- Moves both jaws of a gripper at once, in opposite directions.
- Shaft: 6 mm, from a worm gear motor, with a 2 mm key to DIN 6885, 5.6 mm long.
- Two steel racks, 6 mm wide, run past on opposite sides, pitch lines 12 mm from the shaft's axis. Their teeth will be cut to match this part.
- Each rack takes 70 N in steady use, 140 N at peak. Travel is 40 mm each way, at 50 mm/s.
- Little grease, no maintenance; it should run quietly against steel.
- 2,000 a year.

Low speed, little grease and steel racks suggest brass: it runs quietly on steel and cuts easily. I turn and ream the blank in C360, hob the teeth and broach the keyway.

A 12 mm pitch radius with module 1 gives 24 teeth, enough to avoid undercut. At 140 N the tooth root sees about 140/(6 x 1 x 0.34) = 69 MPa. Finer teeth would run a little smoother but raise that stress. The width is 6 mm, like the racks.

The teeth are thinned by 0.08 mm at the pitch line, so that the gear cannot bind between two racks whose distances both vary.

The keyway is the hardest-worked place. At peak, 2 x 140 x 0.012 = 3.4 N m presses on a key side 0.9 mm high and 5.6 mm long, nearly 200 MPa. Brass bears that only briefly, so the bore is bonded to the shaft as well.

CAD program (CadQuery, mm):

```python
"""Pinion."""

import math
import cadquery as cq

MODULE = 1
PINION_TEETH = 24
BACKLASH = 0.08
RACK_W = 6
PITCH_R = MODULE * PINION_TEETH / 2


def polar(radius, angle):
    return radius * math.cos(math.radians(angle)), radius * math.sin(math.radians(angle))


base_r, root_r, tip_r = PITCH_R * math.cos(math.radians(20)), PITCH_R - 1.25 * MODULE, PITCH_R + MODULE


def half_angle(radius):
    roll = [math.tan(a) - a for a in (math.radians(20), math.acos(min(base_r / radius, 1)))]
    return math.degrees((math.pi * MODULE / 4 - BACKLASH / 2) / PITCH_R + roll[0] - roll[1])


flank = [polar(r, -half_angle(r)) for r in (root_r - 0.3, base_r, PITCH_R - 0.35, PITCH_R, PITCH_R + 0.5, tip_r)]
tooth = (
    cq.Workplane("XY")
    .polyline(flank + [(x, -y) for x, y in flank[::-1]])
    .close()
    .extrude(RACK_W / 2, both=True)
)
teeth = (
    cq.Workplane("XY")
    .polarArray(0, 0, 360, PINION_TEETH)
    .eachpoint(lambda loc: tooth.val().moved(loc), True)
)
keyway = cq.Workplane("XY").box(4, 2, RACK_W, centered=(False, True, True))  # keyway to DIN 6885

pinion = (
    cq.Workplane("XY")
    .circle(root_r)
    .circle(3)
    .extrude(RACK_W / 2, both=True)
    .union(teeth)
    .cut(keyway)
)

result = pinion
```
